A steel column slides 500 mm along a box beam at up to 0.34 m/s, in mud and snow. This pad sits at the column's mouth and bears on the beam's wide face.

The face is 120 mm wide with 12 mm corner radii. From the column's wall to the beam there are 9 mm; a 1 mm shim goes under the pad and 0.5 mm must stay as play. The wall is 6 mm thick and is reached only from outside. The column ends 27 mm above the pad's centre.

Grease comes through a 4 mm hole in the shim, 43 mm to the right of the pad's centre, seen from the beam with the mouth up, and 16 mm toward the mouth. The worst load is 39 kN. The pad must be replaceable, and wear is taken up with more shims. We need 120 a year.

Bronze on steel tolerates grit and poor greasing, so the pad is phosphor bronze, milled from flat bar.

The beam's flat is 120 - 2 x 12 = 96 mm wide, and the pad uses all of it, bearing close to the stiff corners. Its length along the travel is 50 mm, which ends 2 mm below the mouth. Thickness is what the gap leaves: 9 - 1 - 0.5 = 7.5 mm. After the groove, holes and chamfers about 4,000 mm² bears, so 39 kN gives 10 MPa.

Screws must come from outside, so the pad itself has two M6 threads, 30 mm apart. An M6 x 12 bolt ends 2.5 mm below the running face. The grease groove is only 1.5 mm deep, so the pad may wear by 1.5 mm before it is replaced.

A groove 5 mm wide and 1.5 mm deep runs across the travel and spreads the grease from its 4 mm hole. It stops 2.5 mm from each side to keep the grease in. The top edges are chamfered 1 mm.

The part in CadQuery (millimetres):

```python
"""Wide mouth pad."""

import cadquery as cq

M6 = 6
M6_CLEAR = 6.6
CROSS_WAY = 4
SINK_R = 1.12
BEAM_W = 120
BEAM_R = 12
WIDE_PAD_W = BEAM_W - 2 * BEAM_R
PAD_L = 50
PAD_T = 7.5
PAD_PITCH = 30
PAD_SINK = 1
PAD_SINK_R = SINK_R * M6 + PAD_SINK
PAD_GROOVE_Y, PAD_GROOVE_W, PAD_GROOVE_H, PAD_GROOVE_END = 16, 5, 1.5, 2.5  # spreads the grease across the running face
GREASE_X = 43
PAD_SCREWS = (-PAD_PITCH / 2, PAD_PITCH / 2)


def grease_spot(width):
    """Where the grease comes through a pad, from the hole in its shim; on a wide one it lies off the middle."""
    return (GREASE_X if width == WIDE_PAD_W else 0, PAD_GROOVE_Y)


width = WIDE_PAD_W
tapped = True

pad = (
    cq.Workplane("XY")
    .box(width, PAD_L, PAD_T, centered=(True, True, False))
    .faces(">Z")
    .edges()
    .chamfer(1)
    .faces(">Z")
    .workplane(origin=(0, 0, PAD_T))
    .center(0, PAD_GROOVE_Y)
    .slot2D(width - 2 * PAD_GROOVE_END, PAD_GROOVE_W)
    .cutBlind(-PAD_GROOVE_H)
)

screws = pad.faces(">Z").workplane(origin=(0, 0, PAD_T)).pushPoints([(x, 0) for x in PAD_SCREWS])
if tapped:
    pad = screws.hole(M6)
    pad = pad.faces(">Z").workplane(origin=(0, 0, PAD_T)).pushPoints([grease_spot(width)]).hole(CROSS_WAY)
else:
    pad = screws.cskHole(M6_CLEAR, 2 * PAD_SINK_R, 90)

result = pad
```
